On a robot's turning waist, a round cable chain of 52 mm diameter winds onto a drum, sliding on a flat steel ledge, and this piece is the upright surface that it winds against. The chain's inner side lies at radius 290 mm about the waist; with its end clamp's middle taken as 0°, the chain leans on the drum as far as 13° at one end of travel and 267° at the other. The clamp's block fills the first 5°, and three brackets on the ledge, 40 mm wide at 12°, 108° and 175°, reach out to radius 285 mm, so nothing may stand there; a notch in the ledge, 56 mm wide at 60°, reaches as far out; loads are only the chain's light push, and 100 are wanted yearly.

A light push on a long arc calls for a thin strip, not a machined ring. The wall is 3 mm DC01 sheet, laser cut to about 1,350 × 40 mm and rolled to an inner radius of 287. Its outer face is then at 290, where the chain lies, and its inner face clears the brackets by 2 mm.

It covers 268°, from 7° to 275°. That leaves a gap to the clamp's block and runs 8° past the last point where the chain leans.

The chain's middle is 26 mm above the ledge. A height of 40 supports it past that line, so it cannot climb over.

The wall is stitch welded to the ledge on its inner side, which keeps beads off the chain's track, and powder coated after welding. The stitches leave out 7° to 17°, 103° to 113° and 170° to 180°, where a bead would fill the 2 mm before a bracket, and 53° to 67°, where the notch leaves hardly any ledge to weld to.

The model, in build123d:

```python
"""Drum wall. The chain winds on it; stitch welded to the ledge on its inner side.
z is the waist's axis, and z = 0 the ledge's top. The wall begins on +x with its far end, 275 degrees from the clamp, and runs toward the clamp."""

import math
from build123d import *

LOOP_D = 52  # of the chain
CHAIN_R = 316
WAY_WALL_T = 3
WAY_WALL_H = 40
DRUM_WALL = (CHAIN_R - LOOP_D / 2 - WAY_WALL_T, -215, 268)  # inner radius, where it begins on the robot (not used here), angle


def outline(points):
    """A flat face through (x, y) or (x, y, corner radius) points."""
    face = Face(Wire.make_polygon([p[:2] for p in points]))
    for x, y, radius in (p for p in points if len(p) > 2 and p[2]):
        face = face.fillet_2d(radius, [v for v in face.vertices() if math.hypot(v.X - x, v.Y - y) < 1e-6])
    return face if face.normal_at().Z > 0 else -face


def oblong(x0, x1, y0, y1, radius=0):
    return [(x0, y0, radius), (x1, y0, radius), (x1, y1, radius), (x0, y1, radius)]


def sector(radii, start, angle, z0, z1):
    """A part of a ring about z."""
    revolve(Rot(0, 0, start) * outline(oblong(*radii, z0, z1)).rotate(Axis.X, 90), Axis.Z, angle)


def rolled_wall(r, angle):
    with BuildPart() as p:
        sector((r, r + WAY_WALL_T), 0, angle, 0, WAY_WALL_H)
    return p.part


result = rolled_wall(*DRUM_WALL[::2])
```
